A dispensing machine's arm is a welded steel frame that slides on two profile rails fixed under it. This part is the seat between the frame and one rail.

- Rail: 23 mm wide, 1860 mm long, 31 M6 screws at 60 mm pitch. The screws reach 12 mm past the seat.
- The rail must be located sideways as well as in height, true to the second rail, although welding distorts the frame.
- The frame's side wall stands 17 mm outboard of the rail's centreline. Inboard, 30 mm is free.
- The end plates are 1902 mm apart, and 20 mm is free above the seat, except at five cross ribs. These are 10 mm thick, end 14.5 mm above the seat, each midway between two screws, and are welded to the part's back.
- The rail's blocks pass 5.5 mm from the seat plane and reach 24 mm each side of the centreline.
- Worst load on one rail: 2.4 kN pressing at the front block, 1.6 kN pulling at the rear one.
- 80 a year.

The seat has to be true after the frame has been welded, so I make it a plain bar that goes on with stock. It is sawn from S235 flat bar, which welds to the frame. After stress relief, both seats are milled in one setting and tapped.

The bar is 1880 mm long, 10 mm past the rail at each end, and 34 mm wide, so its edge meets the side wall for the weld. It is 14.5 mm thick under the rail, which covers the screws' 12 mm and meets the ribs' feet. The 31 M6 threads go right through, so no chips are trapped in blind holes.

A shoulder along one edge, 11.5 mm from the centreline, gives the rail a straight edge to be pushed against. It is 4 mm high, which leaves 1.5 mm under the passing blocks.

The part in CadQuery (millimetres):

```python
"""Arm pad. Lies upside down here: the seat faces up, 14.5 above the origin, and the rail's centreline runs along x at y = 0."""

import cadquery as cq

RAILS = {
    15: dict(w=15, h=15, waist=11, pitch=60, m=4, hole=4.5, head=7.5, sink=5.3, top=28, gap=4.3, block=(61, 34), steel=39, holes=(26, 26), deep=5),
    20: dict(w=20, h=17.5, waist=14.6, pitch=60, m=5, hole=6, head=9.5, sink=8.5, top=30, gap=4.6, block=(77, 44), steel=50, holes=(36, 32), deep=7),
    25: dict(w=23, h=22, waist=16.6, pitch=60, m=6, hole=7, head=11, sink=9, top=40, gap=5.5, block=(84, 48), steel=58, holes=(35, 35), deep=8),
    30: dict(w=28, h=26, waist=20.5, pitch=80, m=8, hole=9, head=14, sink=12, top=45, gap=6, block=(97, 60), steel=70, holes=(40, 40), deep=10),
}
Y_RAIL_L = 1860
PAD_SHOULDER = 4
ARM_PAD = (34, 14.5)


def rail_holes(size, length):
    count = int((length - 14) // RAILS[size]["pitch"]) + 1
    return [(k - (count - 1) / 2) * RAILS[size]["pitch"] for k in range(count)]


def seat_bar(length, w, t, m, places, edge):
    """A bar along x with a row of threads, and a shoulder at y = edge. It is welded on with stock; the seats of a frame are then milled together."""
    shoulder = cq.Workplane("XY", origin=(-length / 2, edge, t)).box(
        length, w / 2 - edge, PAD_SHOULDER, centered=False
    )
    return (
        cq.Workplane("XY")
        .box(length, w, t, centered=(True, True, False))
        .union(shoulder)
        .pushPoints([(x, 0) for x in places])
        .circle(m / 2)
        .cutBlind(t)
    )


result = seat_bar(Y_RAIL_L + 20, *ARM_PAD, RAILS[25]["m"], rail_holes(25, Y_RAIL_L), RAILS[25]["w"] / 2)
```
